Behind the patient, a hip bar closes a standing frame. It is held on two horizontal arms by one of these pieces each, which set how far back it sits.

- Arm: round tube, 30 mm outside. The piece slides along it and is locked by hand with a lever on an M8 stud.
- Behind the piece a 6 mm pin goes through the arm, in the nearest of a row of holes 25 mm apart. It stops the piece if the lever slips, and is pulled out to draw the piece back.
- The hip bar's ends are rings, 40 mm bore, 48 mm outside, 30 mm long. They turn on this piece, coaxial with the arm.
- The left ring must stay on it at all times.
- The right ring has a 31 mm gap. With the piece drawn back out of it, the ring swings off over the bare arm; with the piece in place it must not.
- Load on each: 600 N down, 300 N to the rear.
- Both sides should use the same piece: 600 a year.
- Disinfectant wipes, indoors.

Everything here but the lever's thread is round about the arm's axis, so it is turned from S235 bar and chromed.

The bore is 30.4 mm, free to slide on the 30 mm arm. A 39.76 mm neck carries the ring with 0.24 mm of play. Being wider than the 31 mm gap, it keeps the right ring shut until it is withdrawn. Should the lever slip, the pin stops the piece within 25 mm, and 35.4 - 25 = 10.4 mm of neck is still in the ring. Under 600 N the neck sees only 600 / (40 × 30) = 0.5 MPa.

Behind the neck a 48 mm head, 26 mm long, forms the shoulder that the ring bears on. Its wall is 8.8 mm thick, which gives the M8 lever a full diameter of thread.

A circlip groove lies 30.4 mm from the shoulder, so the 30 mm ring keeps 0.4 mm of end play. Only the left piece gets a circlip; cutting the groove in both keeps one part for both sides. The nose's 0.5 mm chamfer leads it into the right ring only while the hip bar is held up by hand: let go, the ring rests on the bare arm and hangs (40 - 30) / 2 = 5 mm low.

The part in OpenSCAD (millimetres):

```openscad
/* Closure bush. Clamps on the arm; the hip bar turns on its neck, and presses on its shoulder. Only the left one has a circlip.

z runs along the arm to the rear, from 0 at the shoulder. */

$fn = 96;
eps = 0.01;

ARM_D = 30;
CLOSURE_D = 48;
CLOSURE_NECK = 40;
CLOSURE_RING_L = 30;
CLOSURE_HEAD_L = 26;

CLOSURE_GROOVE = -CLOSURE_RING_L - 0.4;  // for DIN 471 40 x 1.75
CLOSURE_GROOVE_W = 1.85;
CLOSURE_GROOVE_R = 18.75;
CLOSURE_NOSE = CLOSURE_GROOVE - 5;

TAP_D = 8;
TAP_L = 14;

bore = ARM_D / 2 + 0.2;
neck = CLOSURE_NECK / 2 - 0.12;

// Half the section of the bush, as (r, z) corners.
module half_section() {
    polygon([
        [bore, CLOSURE_NOSE + 1.5],
        [bore + 1.5, CLOSURE_NOSE],
        [neck - 0.5, CLOSURE_NOSE],
        [neck, CLOSURE_NOSE + 0.5],
        [neck, CLOSURE_GROOVE - CLOSURE_GROOVE_W],
        [CLOSURE_GROOVE_R, CLOSURE_GROOVE - CLOSURE_GROOVE_W],
        [CLOSURE_GROOVE_R, CLOSURE_GROOVE],
        [neck, CLOSURE_GROOVE],
        [neck, 0],
        [CLOSURE_D / 2 - 1, 0],
        [CLOSURE_D / 2, 1],
        [CLOSURE_D / 2, CLOSURE_HEAD_L - 2],
        [CLOSURE_D / 2 - 2, CLOSURE_HEAD_L],
        [bore + 0.5, CLOSURE_HEAD_L],
        [bore, CLOSURE_HEAD_L - 0.5]
    ]);
}

difference() {
    rotate_extrude() half_section();

    // M8 clamping screw, through one wall of the head
    translate([CLOSURE_D / 2 + eps, 0, CLOSURE_HEAD_L / 2])
        rotate([0, -90, 0])
            cylinder(d = TAP_D, h = TAP_L + eps);
}
```
